A robot vacuum's floating front bumper needs a part that closes it from below and guides it on the chassis. The origin is on the floor under the robot's centre, with the nose at -y.

- **Bumper:** underside at z 19.6, outer radius 167.5 to 94.5 degrees each side of the nose. A lip of radius 171 runs out between 79 and 85 degrees. Eight bosses for 2.2 mm screws lie at radius 167, every 22 degrees from -77.
- **Chassis:** a ledge of radius 159, z 20 to 22, which widens to x 161.4 at the notches. Under it stands a wall of radius 151.6, with a 1 mm fillet in the corner. Notches at both sides, open outward, run from y -4.05 to 5.05 and in to x 154.55. Their front inner corner is cut off from (156.6, -4.05) to (154.55, -2.05).
- **Belly:** reaches z 17.1 out to radius 160.
- **Wheel wells:** rounded corners reach radius 154 near 77 degrees.

The bumper moves 4 mm back and 2 mm to each side. Stops take 24 N. We need 100,000 a year.

Between belly and ledge there are only 2.9 mm. A flat strip 1.8 mm thick, with its top at 19.6, leaves 0.4 mm above and 0.7 mm below. Its inner edge at radius 156.5 reaches 2.5 mm under the ledge, so the bumper can't be lifted off.

Two pegs, 3 × 5 mm, stand up into the notches. They give the 4 mm of travel, and the notches' slants centre them when the bumper is pushed forward. Pushed straight back, at 12 N each, with the load at the ledge's top, bending is 12 × 2.4 / 12.5 = 2.3 MPa. A push from the side is worse: the notches are open outward, so one peg takes it all, across its 3 mm. That gives 24 × 2.4 / 7.5 = 7.7 MPa, which is still little for ABS.

Two shallow scoops, 22 mm across, keep the inner edge off the wheel wells, even when the bumper moves 4 mm back and sways 2 mm at once. The strip then clears the well by 0.4 mm and the fillet under the ledge by 0.2 mm. With 20 mm scoops and an inner edge at radius 156, a scoop's front corner would run 0.5 mm into the well, and the inner edge 0.2 mm into the fillet. The eight screws are countersunk so that nothing hangs below to catch a sill. Flat, with upright pegs, the strip moulds without slides.

The model, in build123d:

```python
"""Bumper strip."""

from math import acos, cos, radians, sin, tan
from build123d import *

WALL = 2.0
DRAFT = 0.6
BIG, SMALL = 2.9, 2.2  # thread-forming screws
CLEAR = {BIG: 3.2, SMALL: 2.5}
HEAD = {BIG: (5.5, 2.4), SMALL: (4.2, 1.8)}  # across, high
LIP_R = 171
FLANK_R = 167.5
STRIP_R = 156.5  # the inner edge, which clears the fillet under the ledge with the bumper fully back and aside
BUMPER_Z = 19.6
BUMPER_END = 94.5
LIP_BLEND = 79
LIP_END = 85
STRIP_Z, STRIP_SCREW_R = 17.8, 167
STRIP_SCREWS = [-77 + 22 * k for k in range(8)]  # bearings
LEDGE = 20
PEG_X, PEG_Y, PEG_W, PEG_L = 156.6, -4, 3, 5  # the inner front corner of the two pegs by which the bumper floats in the chassis


def polar(r, bearing, centre=(0, 0)):
    return centre[0] + r * sin(radians(bearing)), centre[1] - r * cos(radians(bearing))


def outline(points, r=0):
    """A face through corners (x, y), rounded by r, or (x, y, radius)."""
    corners = [Vector(p[0], p[1]) for p in points]
    turns = []
    for k, here in enumerate(corners):
        radius = points[k][2] if len(points[k]) > 2 else r
        back, on = (corners[k - 1] - here).normalized(), (corners[(k + 1) % len(corners)] - here).normalized()
        half = acos(max(-1, min(1, back.dot(on)))) / 2
        reach = radius / tan(half)
        turns.append((here + back * reach, here + (back + on).normalized() * (radius / sin(half) - radius) if radius else None, here + on * reach))
    edges = []
    for k, (start, middle, end) in enumerate(turns):
        if middle is not None:
            edges.append(Edge.make_three_point_arc(start, middle, end))
        if (turns[(k + 1) % len(turns)][0] - end).length > 1e-6:
            edges.append(Edge.make_line(end, turns[(k + 1) % len(turns)][0]))
    face = Face(Wire(edges))
    return face if face.normal_at().Z > 0 else -face


def rect(x0, x1, y0, y1, r=0):
    return outline([(x0, y0), (x1, y0), (x1, y1), (x0, y1)], r)


def disc(d, at=(0, 0)):
    return Face(Wire.make_circle(d / 2, Plane((at[0], at[1], 0))))


def discs(d, spots):
    return [disc(d, at) for at in spots]


def sector(r0, r1, start, end):
    """Part of a ring about the origin, between two bearings."""
    arcs = [Edge.make_three_point_arc(*(polar(r, a) for a in (start, (start + end) / 2, end))) for r in (r0, r1)]
    face = Face(Wire([*arcs, *(Edge.make_line(polar(r0, a), polar(r1, a)) for a in (start, end))]))
    return face if face.normal_at().Z > 0 else -face


PLANES = {"z": (Plane.XY, 1), "x": (Plane.YZ, 1), "y": (Plane.XZ, -1)}  # sketches lie in (x, y), (y, z) and (x, z)


def prism(sketch, start, end, draft=DRAFT, along="z"):
    """The sketch extruded from start, where it is true to size, to end, toward which it narrows by the draft."""
    plane, way = PLANES[along]
    solids = []
    for face in [f for s in (sketch if isinstance(sketch, list) else [sketch]) for f in s.faces()]:
        base, up = Pos(0, 0, way * start) * face, 1 if way * (end - start) > 0 else -1
        solid = extrude(base, abs(end - start), dir=(0, 0, up), mode=Mode.PRIVATE).solid()
        if draft:
            sides = [f for f in solid.faces() if abs(f.normal_at().Z) < 0.5]
            solid = solid.draft(sides, Plane((0, 0, way * start), z_dir=(0, 0, up)), draft)
        solids.append(plane.location * solid)
    return solids


def spun(profile, along="z", at=(0, 0), start=0, end=360):
    """A profile of (radius, height) or (radius, height, corner radius) revolved about an axis through at."""
    section = Rot(0, 0, start - 90) * (Plane.XZ * outline(profile))
    solid = revolve(section, Axis.Z, end - start, mode=Mode.PRIVATE).solid()
    if end - start == 360:
        solid = Rot(0, 0, 173) * solid  # the seam lies at the back
    return {"z": Pos(*at, 0), "x": Pos(0, *at) * Rot(0, 90, 0), "y": Pos(at[0], 0, at[1]) * Rot(-90, 0, 0)}[along] * solid


def pad(*args, **words):
    add(prism(*args, **words))


def pocket(*args, **words):
    add(prism(*args, **words), mode=Mode.SUBTRACT)


def countersinks(spots, face, back, screw):
    way, r = (1 if back > face else -1), HEAD[screw][0] / 2
    add([spun([(0, face), (r + 0.1, face), (CLEAR[screw] / 2, face + way * (r + 0.1 - CLEAR[screw] / 2)), (CLEAR[screw] / 2, back), (0, back)], at=at) for at in spots], mode=Mode.SUBTRACT)


def both(spots):
    return [(s * x, y) for s in (1, -1) for x, y in spots]


def sided(points, side):
    return [(side * p[0], *p[1:]) for p in points]


def lip_blends():
    """What the lip loses at each end, where it runs out into the flank."""
    corners = [polar(LIP_R + 0.5, LIP_BLEND), polar(FLANK_R - 0.6, LIP_END + 1), polar(LIP_R + 9, LIP_END + 1), polar(LIP_R + 9, LIP_BLEND)]
    return [outline(sided(corners, s)) for s in (1, -1)]


with BuildPart() as strip:
    pad([sector(STRIP_R, LIP_R - 0.3, -LIP_END, LIP_END) - lip_blends(), sector(STRIP_R, FLANK_R, -BUMPER_END, BUMPER_END)], BUMPER_Z, STRIP_Z, 1)
    # its two pegs, and room to sway beside the wheel wells
    pad([rect(s * PEG_X, s * (PEG_X + PEG_W), PEG_Y, PEG_Y + PEG_L) for s in (1, -1)], BUMPER_Z, LEDGE + WALL + 0.5, 0)
    pocket(discs(22, both([polar(STRIP_R - 8.9, 77.5)])), BUMPER_Z, STRIP_Z, 0)
    countersinks([polar(STRIP_SCREW_R, a) for a in STRIP_SCREWS], STRIP_Z, BUMPER_Z, SMALL)

result = strip.part
```
